Background: in a syringe pump this upright plate ties the frame together at the front. A valve sits on it, and the syringe hangs from the valve. Datum: the valve's axis on the plate's front face, z up, in mm.

- Frame behind: M3 screws at x = ±25.5, z = 12.5, -12.5, -90.5 and -199.5.
- Valve in front, 32 mm across: 19 mm spigot on the axis, M3 screws at x = ±13, and 3 mm dowels at z = ±13 that stay in the plate.
- An 8 mm drive pin passes through and travels from z = -116.5 to -178.5.
- The syringe's axis lies 21.5 mm ahead. It can push the valve with 240 N at stall.
- The plate shows through a cover opening 41 mm wide, which ends at z = 34 and must be filled. The covers leave ±31.5 mm; the floor is at z = -207.5.
- Drips of dilute acid.
- 800 a year.

A flat plate does it all: 4 mm of 5052-H32, cut by laser. The threads and dowel holes are then made in a jig, because the valve's position depends on them. Black anodising stands up to drips and suits a surface that stays in view.

It is 58 mm wide and reaches 2.5 mm above the cover's opening, so no gap shows.

At stall the syringe tips the valve with 240 × 21.5 = 5,160 N mm. The valve pivots on its rim, 16 mm from the screws, which puts 5,160 / 16 / 2 = 161 N on each. Eight turns of M3 thread in the 4 mm plate hold that.

The slot for the drive pin is 9 mm wide and 73 mm long. It leaves 0.5 mm at the sides and 1.5 mm at each end, so the pin never becomes the pump's stop.

The dowel holes are 0.03 mm under size and grip the dowels.

The part in build123d (millimetres):

```python
"""Face plate. The brief's datum, the valve's axis on the front face, lies at (0, 277.5, 511.5) here; z is up and the front faces -y."""

import math
from build123d import *

UP, DOWN, LEFT, RIGHT, FORE, AFT = (Vector(v) for v in ((0, 0, 1), (0, 0, -1), (-1, 0, 0), (1, 0, 0), (0, -1, 0), (0, 1, 0)))
CUT = Mode.SUBTRACT
SIDES = (-1, 1)
PITCH = {3: 0.5, 4: 0.7, 5: 0.8, 6: 1, 8: 1.25, 16: 1, 4.83: 0.794, 6.35: 0.907}  # M16 is fine, 4.83 is 10-32 UNF, 6.35 is 1/4-28 UNF
CORE = {3: 2.5, 4: 3.3, 5: 4.2, 6: 5, 8: 6.8, 16: 15, 4.83: 4.1, 6.35: 5.5}  # tap drills
CLEAR = {3: 3.4, 4: 4.5, 5: 5.5}
FIT = 0.03  # seats are reamed so much under size to grip a dowel, or over size for a ground rod to slide or to be bonded
SLIT_TOP = 545.5
FACE_Y = 277.5
FACE_T = 4
FRAME_HALF = 29
FACE_SCREW_X = 25.5
FRAME_Y = FACE_Y + FACE_T
PUMP_FLOOR_Z = (304, 320)
PLUNGER_Z = 395
STROKE = 60
PUMP_TRAVEL = STROKE + 2  # from buffer to buffer
VALVE_Z = 511.5
VALVE_SCREW_X = 13
FACE_SCREWS_Z = (312, 421, 499, 524)
VALVE_SPIGOT = (19, 4)
VALVE_DOWELS = [(0, s * VALVE_SCREW_X) for s in SIDES]


def upright(y):
    """Sketches are drawn in x and z, and extrude forward."""
    return Plane.XZ.offset(-y)


def facing(point, way, across=None):
    """A place whose own z points that way."""
    way = Vector(way).normalized()
    return Location(Plane(Vector(point), x_dir=across or (AFT if abs(way.X) > 0.99 else RIGHT - way * way.X), z_dir=way))


def pair(middle, dx, dy):
    return [(middle[0] + s * dx / 2, middle[1] + s * dy / 2) for s in SIDES]


def moved(points, by):
    return [(a + by[0], b + by[1]) for a, b in points]


def on_upright(points, y):
    return [Vector(x, y, z) for x, z in points]


def tan(degrees):
    return math.tan(math.radians(degrees))


def cornered(points):
    """A face through points (a, b) or (a, b, corner radius)."""
    face = Face(Wire.make_polygon([p[:2] for p in points]))
    for p in points:
        if len(p) > 2 and p[2]:
            face = face.fillet_2d(p[2], [face.vertices().sort_by_distance(p[:2])[0]])
    return face


def outline(points, mode=Mode.ADD):
    add(cornered(points), mode=mode)


def oblong(a, b, r=0, mode=Mode.ADD):
    outline([(a[0], b[0], r), (a[1], b[0], r), (a[1], b[1], r), (a[0], b[1], r)], mode)


def circles(points, d, mode=CUT):
    with Locations(*points):
        Circle(d / 2, mode=mode)


def posts(points, way, d, length, draft=0, mode=Mode.ADD):
    """Round posts from these points that way; with draft they widen as they go."""
    low = Align.CENTER, Align.CENTER, Align.MIN
    with Locations(*[facing(p, way) for p in points]):
        if draft:
            Cone(d / 2, d / 2 + length * tan(draft), length, align=low, mode=mode)
        else:
            Cylinder(d / 2, length, align=low, mode=mode)


def holes(points, way, d, depth, draft=0):
    posts(points, way, d, depth, -draft, CUT)


def tapped(points, way, size, depth, through=False):
    """Threads at their major diameter; a blind one is drilled three pitches deeper."""
    holes(points, way, size, depth)
    if not through:
        holes(points, way, CORE[size], depth + round(3 * PITCH[size], 1))


with BuildPart() as plate:
    with BuildSketch(upright(FRAME_Y)):
        oblong((-FRAME_HALF, FRAME_HALF), (PUMP_FLOOR_Z[0] + 0.5, SLIT_TOP + 2.5), 3)
        with Locations((0, PLUNGER_Z - PUMP_TRAVEL / 2)):
            SlotCenterToCenter(PUMP_TRAVEL + 2, 9, rotation=90, mode=CUT)
        circles([(0, VALVE_Z)], VALVE_SPIGOT[0] + 0.4)
        circles([(s * FACE_SCREW_X, z) for s in SIDES for z in FACE_SCREWS_Z], CLEAR[3])
    extrude(amount=FACE_T)
    tapped(on_upright(pair((0, VALVE_Z), 2 * VALVE_SCREW_X, 0), FACE_Y), AFT, 3, FACE_T, True)
    holes(on_upright(moved(VALVE_DOWELS, (0, VALVE_Z)), FACE_Y), AFT, 3 - FIT, FACE_T)

result = plate.part
```
